Job: hold the end of an AT5 belt by its teeth and pass its pull into the piece below. Heights are from the floor that it stands on.

- Belt: 16 mm wide, pitch 5 mm; teeth 1.2 mm high, 2.5 mm wide at the tip, flanks at 25° to the tooth's centreline. The face between the teeth lies at 6.85 mm, and a slider presses on the belt's back.
- Greatest pull 665 N. One tooth of this belt bears 56 N.
- It stands in a channel 16.6 mm wide. Up to 70 mm of length is free, measured inward from the channel's outer end.
- The channel's floor is 3.5 mm thick and has an 8 mm round hole on the centreline, 15 mm from the outer end, to take the pull.
- It must drop in from above. 600 a year, indoors.

665 N at 56 N a tooth needs 11.9 teeth, so twelve would leave hardly any reserve and I take thirteen. They hold 728 N in a length of 65 mm.

Each groove has the belt's own flank angle, so that the teeth bear over their flanks. It is 1.5 mm deep for a 1.2 mm tooth, and the spare depth takes the polyurethane that the slider squeezes aside. The grooves run straight across. They are slotted first, then a ball mill traces the flanks, which also gives the rounded corners at the bottom.

The body is 16.4 mm wide and 6.85 mm high, with 5.35 mm left under the grooves. Below it a peg of 7.8 mm diameter and 3 mm length drops into the floor's hole and takes the pull without a screw. Its tip and the body's inner corners are chamfered as a lead-in. 6061-T6 bar is strong enough and mills quickly.

CAD program (FreeCAD, mm):

```python
"""Belt clamp. Grips thirteen teeth of a belt end; its peg takes the pull into the cradle"""

import math
import FreeCAD as App
import Part
from FreeCAD import Vector

LEAD_IN = 0.5
BELT_PITCH = 5
TOOTH_HEIGHT = 1.2
TOOTH_TIP = 2.5
TOOTH_FLANK = 25
AXIS_Z = 33
PULLEY_OUTSIDE = 46.5
GROOVE_DEPTH = 1.1
BELT_RADIUS = PULLEY_OUTSIDE / 2 - GROOVE_DEPTH + TOOTH_HEIGHT  # of its face between the teeth
BELT_Z = AXIS_Z + BELT_RADIUS
TUNNEL = 16.6
TENSIONER_LENGTH, TAIL_LENGTH, TAIL_CORNER = 30, 35, 1
CRADLE_FLOOR = 49.5
CLAMP_WIDTH, CLAMP_LENGTH = TUNNEL - 0.2, TENSIONER_LENGTH + TAIL_LENGTH
CLAMP_TEETH = CLAMP_LENGTH // BELT_PITCH  # 13 teeth of 56 N bear 730 N; pretension and full thrust pull with 665 N
CLAMP_DEPTH, CLAMP_CORNER = 1.5, 0.8  # AT5 flanks; deeper than the teeth, as room for what is squeezed
PEG, PEG_LENGTH, PEG_PLAY = 8, 3, 0.2
CLAMP_GROOVES = [(k - (CLAMP_TEETH - 1) / 2) * BELT_PITCH - TAIL_LENGTH / 2 for k in range(CLAMP_TEETH)]


def tan(degrees):
    return math.tan(math.radians(degrees))


def both_sides(half):
    """A whole outline from its right half."""
    return half + [(-x, y) for x, y in reversed(half)]


def tail_outline(width):
    """Plan of the clamp's body, as (x, y), anticlockwise, its outer end toward +y; the cut corners at the inner end are its lead-in."""
    nose, end = TENSIONER_LENGTH / 2, TENSIONER_LENGTH / 2 - CLAMP_LENGTH
    return both_sides([(width / 2 - TAIL_CORNER, end), (width / 2, end + TAIL_CORNER), (width / 2, nose)])


def prism(points, direction):
    """The closed outline through the points, extruded."""
    return Part.Face(Part.makePolygon(points + points[:1])).extrude(direction)


height = BELT_Z - CRADLE_FLOOR

outline = both_sides([(TOOTH_TIP / 2 + (TOOTH_HEIGHT - depth) * tan(TOOTH_FLANK), -depth) for depth in (CLAMP_DEPTH, 0)])
groove = prism([Vector(-CLAMP_WIDTH / 2, y, z) for y, z in outline], Vector(CLAMP_WIDTH, 0, 0))
corners = [e for e in groove.Edges
           if abs(e.CenterOfMass.x) < 1e-4 and abs(e.CenterOfMass.z + CLAMP_DEPTH) < 1e-4]
groove = groove.makeFillet(CLAMP_CORNER, corners)

clamp = prism([Vector(x, y, 0) for x, y in tail_outline(CLAMP_WIDTH)], Vector(0, 0, height))
clamp = clamp.cut([groove.translated(Vector(0, y, height)) for y in CLAMP_GROOVES])

peg = Part.makeCylinder((PEG - PEG_PLAY) / 2, PEG_LENGTH, Vector(0, 0, -PEG_LENGTH))
peg = peg.makeChamfer(LEAD_IN, [e for e in peg.Edges if abs(e.CenterOfMass.z + PEG_LENGTH) < 1e-4])

result = clamp.fuse(peg).removeSplitter()
Part.show(result)
```
